- Sits on each end of a motor's stator core, insulates it from the coils and shapes their ends.
- Datum: core end face and axis.
- Core: nine teeth, 6 mm wide, round a 34 mm bore that must stay clear; slot floors at 33.5 mm radius. Three holes, 2.5 mm across, on a 68 mm circle at every third tooth.
- Slot liners, 0.5 mm thick, stand 2.2 mm out of every slot.
- Each tooth gets 47 turns of 0.8 mm enamelled wire, between 19.5 and 31.4 mm radius, drawn tight over the part by a 2.4 mm needle. Coil ends are 4.4 mm high.
- Housing bore 73 mm; next earthed metal 10.3 mm from datum, but 9.1 mm from 34 mm radius outward.
- 200 V winding, class B; potted afterwards.
- Quantity: 60,000 a year.

Wire tension, winding heat and 200 V point to a stiff, flame-retardant plastic: PBT with 30% glass, V0 grade, injection moulded.

The ring is 72.4 mm across and 3.2 mm thick. Bridges 7 mm wide cover each tooth and the liners on both its flanks. Their upper edges have a 1 mm radius, so the wire's enamel is not cut. Walls 1.2 mm thick and 4.4 mm high keep the coil between its two radii. The inner walls are 10.4 mm wide and leave about 2.7 mm between neighbours, enough for the needle.

Underneath, rebates 2.4 mm deep take the liner ends. The path from wire to core then runs up and over the liner, 2.2 + 0.5 = 2.7 mm. Three tapered pegs, 2.3 mm thick, place the part on the core until the coils tie it down. The mould parts at the face on the core.

The part in CadQuery (millimetres):

```python
"""End insulator."""

import math
import cadquery as cq

SLOTS = 9
CORE_BORE = 34
TOOTH_W, TOOTH_FROM, TOOTH_TO, SLOT_FLOOR = 6, 19, 32, 33.5
SLOT_MOUTH, SLOT_LIP, SLOT_R = 2.8, 0.8, 0.75
PEG_D = 2.3
PEG_L = 2
PEG_CIRCLE = 68
LINER_T = 0.5
LINER_LAP, LAP_PLAY = 2.2, 0.2  # the liners reach into both insulators: 2.7 of creepage to the core, before potting
INSULATOR_D, INSULATOR_T, INSULATOR_WALL = 72.4, 3.2, 1.2
INNER_WALL_W, OUTER_WALL_W = 10.4, 16
WINDING_R = 1  # the insulators' edges that the wire is drawn over
COIL_FROM = 19.5
COIL_TO = 31.4
COIL_END = 4.4


def polar(radius, angle):
    return radius * math.cos(math.radians(angle)), radius * math.sin(math.radians(angle))


def turned(x, y, angle):
    return polar(math.hypot(x, y), math.degrees(math.atan2(y, x)) + angle)


def slope(angle):
    return math.tan(math.radians(angle))


SLOT_ANGLE = 360 / SLOTS
TEETH = [90 + k * SLOT_ANGLE for k in range(SLOTS)]
PEGS = [polar(PEG_CIRCLE / 2, a) for a in TEETH[::3]]


def rounded_outline(corners):
    """A wire from (x, y, radius) corners."""
    face = cq.Face.makeFromWires(cq.Wire.makePolygon([cq.Vector(x, y, 0) for x, y, _ in corners], close=True))
    for x, y, radius in corners:
        if radius:
            corner = min(face.Vertices(), key=lambda v: math.hypot(v.X - x, v.Y - y))
            face = face.fillet2D(radius, [corner])
    return face.outerWire()


def slot_corners():
    """One slot about +x, as (x, y, radius), from inside the bore round to inside the bore."""
    half = [
        (CORE_BORE / 2 - 1, -SLOT_MOUTH / 2, 0),
        (CORE_BORE / 2 + SLOT_LIP, -SLOT_MOUTH / 2, 0.3),
        (*turned(TOOTH_FROM, TOOTH_W / 2, -SLOT_ANGLE / 2), SLOT_R),
        (*turned(TOOTH_TO, TOOTH_W / 2, -SLOT_ANGLE / 2), SLOT_R),
        (SLOT_FLOOR, (SLOT_FLOOR - TOOTH_TO / math.cos(math.radians(SLOT_ANGLE / 2))) / slope(SLOT_ANGLE / 2), SLOT_R),
    ]
    return [*half, *[(x, -y, r) for x, y, r in half[::-1]]]


def insulator_body():
    inner, bridge = COIL_FROM - INSULATOR_WALL, TOOTH_W + 2 * LINER_T
    # The opening's outline past one tooth, about +x
    half = [
        (COIL_TO, -COIL_TO * slope(SLOT_ANGLE / 2)),
        (COIL_TO, -bridge / 2),
        (COIL_FROM, -bridge / 2),
        (COIL_FROM, -INNER_WALL_W / 2),
        (inner, -INNER_WALL_W / 2),
    ]
    past_tooth = [*half, *[(x, -y) for x, y in half[:0:-1]]]
    opening = [turned(x, y, a) for a in TEETH for x, y in past_tooth]
    body = (
        cq.Workplane("XY")
        .circle(INSULATOR_D / 2)
        .extrude(INSULATOR_T)
        .cut(cq.Workplane("XY").polyline(opening).close().extrude(INSULATOR_T))
    )
    body = (
        body.faces(">Z")
        .edges()
        .filter(lambda e: abs(e.Length() - (COIL_TO - COIL_FROM)) < 1e-3)
        .fillet(WINDING_R)
    )
    # Walls that keep each coil on its tooth
    for start, width in ((inner, INNER_WALL_W), (COIL_TO, OUTER_WALL_W)):
        walls = (
            cq.Workplane("XY", origin=(0, 0, INSULATOR_T))
            .polarArray(start + INSULATOR_WALL / 2, TEETH[0], 360, SLOTS)
            .rect(INSULATOR_WALL, width)
            .extrude(COIL_END, taper=1)
        )
        body = body.union(walls)
    return body


def make_end_insulator():
    # Rebates for the liners' ends
    rebate = (
        cq.Workplane("XY")
        .add(rounded_outline(slot_corners()))
        .toPending()
        .offset2D(LAP_PLAY / 2)
        .extrude(LINER_LAP + LAP_PLAY)
        .val()
    )
    rebates = (
        cq.Workplane("XY")
        .polarArray(0, TEETH[0] + SLOT_ANGLE / 2, 360, SLOTS)
        .eachpoint(lambda loc: rebate.moved(loc))
    )
    pegs = (
        cq.Workplane(cq.Plane(origin=(0, 0, 0), xDir=(1, 0, 0), normal=(0, 0, -1)))
        .pushPoints([(x, -y) for x, y in PEGS])
        .circle(PEG_D / 2)
        .extrude(PEG_L, taper=1)
    )
    return insulator_body().cut(rebates).union(pegs)


result = make_end_insulator()
```
